A vineyard robot needs a tank for at least 40 L of liquid feed, up to 60 kg, strapped to its deck. Two rails, 40 mm high, run lengthwise on the deck with 210 mm between their inner faces and 290 mm between their outer ones. There is room for 430 mm to the front of the deck's middle and 460 mm to the rear, 215 mm to each side, and 475 mm above the deck. The tank carries a pump, 144 × 94 × 73 mm, on four feet spaced 48 × 72 mm, screwed to M4 rivet nuts in 6 mm holes, with a suction pipe in a 22 mm hole beside it. It takes a filler neck of 90 mm and, at the rear, a 25 mm drain pipe, with a 14 mm bore and a spigot for an 18 mm hole, whose axis lies 20 mm above the deck. Two 25 mm straps hold it down. It must empty fully, survive sun and bumps, and be made 60 times a year.

Sixty hollow pieces a year don't pay for a blow mould, so the tank is rotationally moulded in HDPE, in a UV-stabilised grade, since plain HDPE turns brittle in the sun. The process wants an even wall, here 4 mm, and generous corners, here mostly 20 mm outside. The sides lean in by 8 mm towards the top, which helps the part leave its mould.

It rests on the rails, 336 mm wide and 587 mm long, and holds about 50 L. A belly 196 mm wide drops 31 mm between the rails with 7 mm to spare on each side. It lowers the liquid and limits how far the tank can shift sideways. At its rear a small sump goes deeper still, so the last liquid gathers by the drain. The drain's bore starts level with the belly's floor, so about 15 mL stays in the sump and has to be rinsed out.

Behind the filler the top steps down to a shelf, and a hump closes it at the rear. The pump stands in this well, below the hump's top. The filler sits in a dish. A sunken panel, 6 mm deep, stiffens each long side.

The part in CadQuery (millimetres):

```python
"""Tank. z is up from the ground, with the deck's top at 475; y runs rearward from the deck's middle."""

import math
import cadquery as cq

BOTH = (1, -1)
ON_FLOOR = (True, True, False)
DECK_TOP = 475
RAIL = 40
RAIL_TOP = DECK_TOP + RAIL
TANK_WALL, TANK_EDGE = 4, 20
TANK_HALF, TANK_HALF_TOP, TANK_SHOULDER, TANK_CROWN = 168, 160, 793, 814
TANK_FRONT, TANK_REAR, TANK_SHELF = -357, 230, 745
TANK_STEP, TANK_STEP_Z, TANK_WELL = 19, 700, -32
BELLY_W, BELLY_L, BELLY_Y, BELLY_Z = 196, 524, (TANK_FRONT + TANK_REAR) / 2, 484
HUMP_W, HUMP_L, HUMP_Y, HUMP_TOP = 226, 86, 160, 828
PANEL_Y, PANEL_Z, PANEL_L, PANEL_H, PANEL_DEEP = -52, 634, 410, 76, 6
FILLER_Y = -158
FILLER_HOLE = 90
FILLER_SEAT = 802
CAP_D = 120
PUMP_AT = cq.Vector(15, 44, TANK_SHELF + 44)
PUMP_PORT = 40
PUMP_FEET = [(x, s * 36) for x in (42, 90) for s in BOTH]
SUCTION_AT = (-70, PUMP_AT.y - PUMP_PORT, TANK_SHELF)
DIMPLES, DIMPLE_D, DIMPLE_DEEP = [(-146, 552), (83, 552)], 8, 3
SUMP_W, SUMP_FRONT, SUMP_Z = 48, 150, DECK_TOP + 1.5
DRAIN_AT = cq.Vector(0, 206, BELLY_Z + 11)
DRAIN_BORE = 14


def tank_side(z):
    """Half the tank's width at height z."""
    return TANK_HALF + (TANK_HALF_TOP - TANK_HALF) * (z - RAIL_TOP) / (TANK_SHOULDER - RAIL_TOP)


def tank_wall(s, y, z):
    """The plane of the tank's left or right side, with its origin at y and z."""
    return cq.Workplane(cq.Plane(origin=(s * tank_side(z), y, z), xDir=(0, 1, 0),
                                 normal=(s * (TANK_SHOULDER - RAIL_TOP), 0, TANK_HALF - TANK_HALF_TOP)))


def creases(part):
    """The edges at which two faces meet at an angle."""
    sides = {}
    for face in part.faces().vals():
        for edge in face.Edges():
            normal = face.normalAt(edge.positionAt(0.5))
            sides.setdefault(edge.hashCode(), (edge, []))[1].append(normal)
    return [edge for edge, (a, *b) in sides.values() if b and a.getAngle(b[0]) > math.acos(0.99)]


def inset(profile, w):
    """The drawn profile, moved inward by w."""
    return profile.offset2D(-w) if w else profile


def panel_outline(grow):
    return cq.Sketch().rect(PANEL_L + 2 * grow, PANEL_H + 2 * grow).vertices().fillet(12 + grow)


def tank_form(w):
    """The tank as a solid: its outer face, or with w its inner face."""
    shoulder = (HUMP_W / 2 - 8, HUMP_TOP - 16)
    hump = (
        cq.Workplane("XZ", origin=(0, HUMP_Y, 0))
        .moveTo(*shoulder)
        .lineTo(HUMP_W / 2 + 6, TANK_SHELF - 45)
        .lineTo(-HUMP_W / 2 - 6, TANK_SHELF - 45)
        .lineTo(-shoulder[0], shoulder[1])
        .threePointArc((0, HUMP_TOP), shoulder)
        .close()
    )
    hump = inset(hump, w).extrude(HUMP_L / 2 - w, both=True).edges().fillet(15 - w)

    belly = (
        cq.Workplane(origin=(0, BELLY_Y, BELLY_Z + w))
        .box(BELLY_W - 2 * w, BELLY_L - 2 * w, 60, centered=ON_FLOOR)
        .edges().fillet(15 - w)
    )
    sump = (
        cq.Workplane(origin=(0, (SUMP_FRONT + DRAIN_AT.y) / 2, SUMP_Z + w))
        .box(SUMP_W - 2 * w, DRAIN_AT.y - SUMP_FRONT - 2 * w, 60, centered=ON_FLOOR)
        .edges().fillet(6 - w)
    )

    step = [(TANK_FRONT + TANK_STEP, TANK_STEP_Z + 16), (TANK_FRONT, TANK_STEP_Z)]
    points = [(TANK_FRONT, RAIL_TOP), (TANK_REAR, RAIL_TOP), (TANK_REAR, TANK_SHELF), (TANK_WELL, TANK_SHELF),
              (TANK_WELL - 20, TANK_CROWN + 60), (TANK_FRONT + TANK_STEP, TANK_CROWN + 60), *step]
    side = cq.Wire.makePolygon([cq.Vector(0, y, z) for y, z in points], close=True)
    side = side.fillet2D(
        TANK_EDGE + 4,
        [v for v in side.Vertices() if (round(v.Y), round(v.Z)) in (*step, (TANK_WELL, TANK_SHELF))],
    )
    section = (
        cq.Workplane("XZ")
        .moveTo(TANK_HALF_TOP, TANK_SHOULDER)
        .lineTo(tank_side(BELLY_Z), BELLY_Z)
        .lineTo(-tank_side(BELLY_Z), BELLY_Z)
        .lineTo(-TANK_HALF_TOP, TANK_SHOULDER)
        .threePointArc((0, TANK_CROWN), (TANK_HALF_TOP, TANK_SHOULDER))
        .close()
    )
    tank = (
        inset(cq.Workplane("YZ").add(side).toPending(), w)
        .extrude(TANK_HALF + 20, both=True)
        .intersect(inset(section, w).extrude(500, both=True))
    )
    tank = tank.newObject(creases(tank)).fillet(TANK_EDGE - w)
    tank = tank.union(hump).union(belly)

    grow = w * math.tan(math.radians(15))
    flare = math.tan(math.radians(60))
    for s in BOTH:  # a sunk panel stiffens each side, over two dimples
        height = PANEL_DEEP + 2
        panel = (
            tank_wall(s, PANEL_Y, PANEL_Z)
            .workplane(offset=-PANEL_DEEP - w)
            .placeSketch(
                panel_outline(grow),
                panel_outline(grow + height * flare).moved(cq.Location((0, 0, height))),
            )
            .loft()
        )
        tank = tank.cut(panel)
        floor = DIMPLE_D / 2 + grow
        dimple = cq.Solid.makeCone(floor, floor + 2 * DIMPLE_DEEP * flare, 2 * DIMPLE_DEEP)
        for at in DIMPLES:
            place = tank_wall(s, *at).workplane(offset=-DIMPLE_DEEP - w).plane.location
            tank = tank.cut(cq.Workplane(obj=dimple.moved(place)))

    # the filler stands in a dish
    dish = cq.Solid.makeCone(CAP_D / 2 + 2 + w / 3, CAP_D / 2 + 30 + w / 3, 20)
    tank = tank.cut(cq.Workplane(obj=dish.moved(cq.Location((0, FILLER_Y, FILLER_SEAT - w)))))
    tank = tank.newObject(creases(tank)).fillet(3.5 + w)
    tank = tank.union(sump)
    return tank.newObject(creases(tank)).fillet(2.5 + w)


filler_hole = cq.Workplane(origin=(0, FILLER_Y, FILLER_SEAT)).circle(FILLER_HOLE / 2).extrude(-6)
pump_holes = (
    cq.Workplane(origin=(PUMP_AT.x, PUMP_AT.y, TANK_SHELF))
    .pushPoints(PUMP_FEET)
    .circle(6 / 2)
    .extrude(-6)
)
suction_hole = cq.Workplane(origin=SUCTION_AT).circle(22 / 2).extrude(-6)
drain_hole = cq.Workplane("XZ", origin=DRAIN_AT.toTuple()).circle((DRAIN_BORE + 4) / 2).extrude(6)

result = (
    tank_form(0)
    .cut(tank_form(TANK_WALL))
    .cut(filler_hole)
    .cut(pump_holes)
    .cut(suction_hole)
    .cut(drain_hole)
)
```
